400 of these are needed a year, to clamp two angular-contact bearings, a spacer and a gear on the hollow tool spindle of a welding robot, with about 400 N of preload in the bearings. Distances count back from the tool face. The spindle has an M60 x 1.5 thread that ends at 79 mm; the gear's rear face, on which the part bears, is at 70, and a felt ring begins at 78.5. The nose of a gearbox runs alongside, 36.5 mm from the spindle's axis; the pinion in front of it reaches back to 70.5, with its teeth 36 mm from the axis. The part must not work loose as the spindle reverses. It also has to carry the mark for zeroing this axis: a sprung feeler, 74 mm back, rests with its tip 36 mm from the axis. The room is greased.

The neighbours leave a narrow ring: 30 mm inside radius at the thread, 36 mm at the pinion's teeth, 36.5 mm at the gearbox's nose and 8.5 mm of length. I make the nut 71 mm across and 8 mm long, which leaves 0.5 mm beside the pinion, 1 mm beside the nose and 0.5 mm before the felt. About five turns of M60 x 1.5 carry the clamping force. It is turned and threaded from 42CrMo4 tube and blackened.

A hexagon would need a larger diameter, so four 2.5 mm holes in the rear face take a pin spanner. They stand on a 66 mm circle, in the middle of the wall.

An M3 screw through the side presses on the spindle's thread and locks the nut at whatever angle it ends up.

The zeroing mark is a small cone in the outside, 4 mm from the front face, where the feeler stands 0.5 mm off. As the nut's final angle is not known beforehand, the mark's angle to the tool dowel is measured after locking and stored. The lock screw's hole passes the same feeler, a quarter turn from the mark, and could be taken for it. So the flange is first turned by its dowel to within 10 degrees of the stored angle, and only then is the mark felt for.

CAD program (CadQuery, mm):

```python
"""Ring nut. The origin is on the spindle's axis at the tool face, and z counts back from there: UP is the nut's rear, while REAR and NEAR point out through its side."""

import math
import cadquery as cq

UP = cq.Vector(0, 0, 1)
REAR = cq.Vector(1, 0, 0)
NEAR = cq.Vector(0, -1, 0)
LEAD_IN = 0.5
DRILL_POINT, TWIST_DRILL_POINT = 140, 118

NOTCH_D = 5
RING_NUT_AT = 70
RING_NUT_D = 71
RING_NUT_LENGTH = 8
SPINDLE_THREAD = (60, 1.5)
LOCK_SCREW = 3
MIDDLE = RING_NUT_AT + RING_NUT_LENGTH / 2


def drilled(at, up, d, depth, point, above=0):
    """What a pointed drill takes away; the depth is to its full diameter."""
    floor = at - up * depth
    tip = d / 2 / math.tan(math.radians(point / 2))
    return (
        cq.Workplane(cq.Plane(floor, normal=up))
        .circle(d / 2)
        .extrude(depth + above)
        .union(cq.Solid.makeCone(d / 2, 0, tip, floor, -up))
    )


result = (
    cq.Workplane("XY", origin=(0, 0, RING_NUT_AT))
    .circle(RING_NUT_D / 2)
    .circle(SPINDLE_THREAD[0] / 2)
    .extrude(RING_NUT_LENGTH)
    .faces("<Z or >Z")
    .edges()
    .chamfer(LEAD_IN)
)

# spanner holes
for angle in (45, 135, 225, 315):
    a = math.radians(angle)
    at = cq.Vector(33 * math.cos(a), 33 * math.sin(a), RING_NUT_AT + RING_NUT_LENGTH)
    result = result.cut(drilled(at, UP, 2.5, 4, DRILL_POINT))

# lock screw
result = result.cut(
    cq.Workplane(cq.Plane((0, 0, MIDDLE), normal=REAR))
    .circle(LOCK_SCREW / 2)
    .extrude(RING_NUT_D / 2 + 1)
)

# zeroing notch: once the nut is locked, the notch's angle to the tool dowel is measured and stored
notch_at = cq.Vector(0, -RING_NUT_D / 2, MIDDLE)
result = result.cut(drilled(notch_at, NEAR, NOTCH_D, 0.3, TWIST_DRILL_POINT, above=1))
```
